The hub joins a motor's magnet ring to its shaft. Distances run rearward from the shaft's collar, against which the hub stops.

The shaft is 10.03 mm where the hub sits, from 0 to 9.5 mm, with a 3 x 3 x 8 mm key standing 1.2 mm out of it. A circlip for a 10 mm shaft follows directly behind. The magnet ring has a 41 mm bore, is 49 mm outside and 14 mm long, and must lie from 5 to 19 mm; it is bonded on. A fixed bearing boss, 20 mm across, comes from behind and ends at 18.5 mm, with the bearing's end at 18.2 mm. In front, a fixed wall with a 22 mm hole lies level with the collar's face.

Torque is 1.1 N m at peak, speed 2,000 rpm, and the motor may reach 110 °C. Low inertia helps. We build 2,000 a year.

Low inertia asks for aluminium, and both fits are round, so the hub is turned from a 6061-T6 slug; the web is then drilled and the keyway broached.

The fixed bearing boss needs room, so the rear is a cup, 37 mm wide and 10.5 mm deep, with a wall of about 2 mm under the magnet ring. A 3 mm web joins it to an 18 mm boss that reaches forward to the collar.

The ring's seat is 40.95 mm, which leaves 0.05 mm for glue, and a 1 mm shoulder of 44 mm sets the ring's place. Six 7 mm holes lighten the web.

The 10 mm bore is a press fit on the shaft. Aluminium grows more than steel, so heat eases that fit, and the key then takes the torque: 1.1/0.005 = 220 N on 1.2 x 5 mm of flat flank, or 37 MPa.

CAD program (CadQuery, mm):

```python
"""Rotor hub; heights run forward from its rear rim, which lies 20 mm behind the shaft's collar."""

import cadquery as cq

EDGE = 0.3  # broken edges and small lead-ins
LEAD_IN = 0.5
GLUE_PLAY = 0.05  # off the diameter of each bonded seat
ROTOR_BORE = 41
KEY_W = 3
KEY_IN_HUB = 1.4
SHAFT_D = 10
HUB_L, HUB_SHOULDER_D, HUB_SHOULDER_L, HUB_CUP_D, HUB_CUP_DEPTH, HUB_WEB, HUB_BOSS_D = 20, 44, 1, 37, 10.5, 3, 18
HUB_HOLES, HUB_HOLE_D, HUB_HOLE_PCD = 6, 7, 28


def hub_keyway(length):
    return cq.Workplane("XY").box(SHAFT_D / 2 + KEY_IN_HUB, KEY_W, length, centered=(False, True, False))


seat, web_front = ROTOR_BORE - GLUE_PLAY, HUB_CUP_DEPTH + HUB_WEB

# Shoulder, rotor seat and boss
hub = (
    cq.Workplane("XY")
    .circle(HUB_SHOULDER_D / 2)
    .extrude(HUB_SHOULDER_L)
    .faces(">Z")
    .workplane()
    .circle(seat / 2)
    .extrude(web_front - HUB_SHOULDER_L)
    .faces(">Z")
    .edges()
    .chamfer(LEAD_IN)
    .faces(">Z")
    .workplane()
    .circle(HUB_BOSS_D / 2)
    .extrude(HUB_L - web_front)
    .faces(">Z")
    .edges()
    .chamfer(LEAD_IN)
)

# Cup in the rear, with both edges of its rim broken
hub = hub.faces("<Z").workplane().hole(HUB_CUP_D, HUB_CUP_DEPTH).faces("<Z").edges().chamfer(EDGE)

# Shaft bore
hub = (
    hub.faces(">Z")
    .workplane()
    .hole(SHAFT_D)
    .faces(">Z")
    .edges(cq.selectors.RadiusNthSelector(0))
    .chamfer(EDGE)
)

# Holes through the web
holes = (
    cq.Workplane("XY")
    .polarArray(HUB_HOLE_PCD / 2, 180 / HUB_HOLES, 360, HUB_HOLES)
    .circle(HUB_HOLE_D / 2)
    .extrude(HUB_L)
)

result = hub.cut(holes).cut(hub_keyway(HUB_L))
```
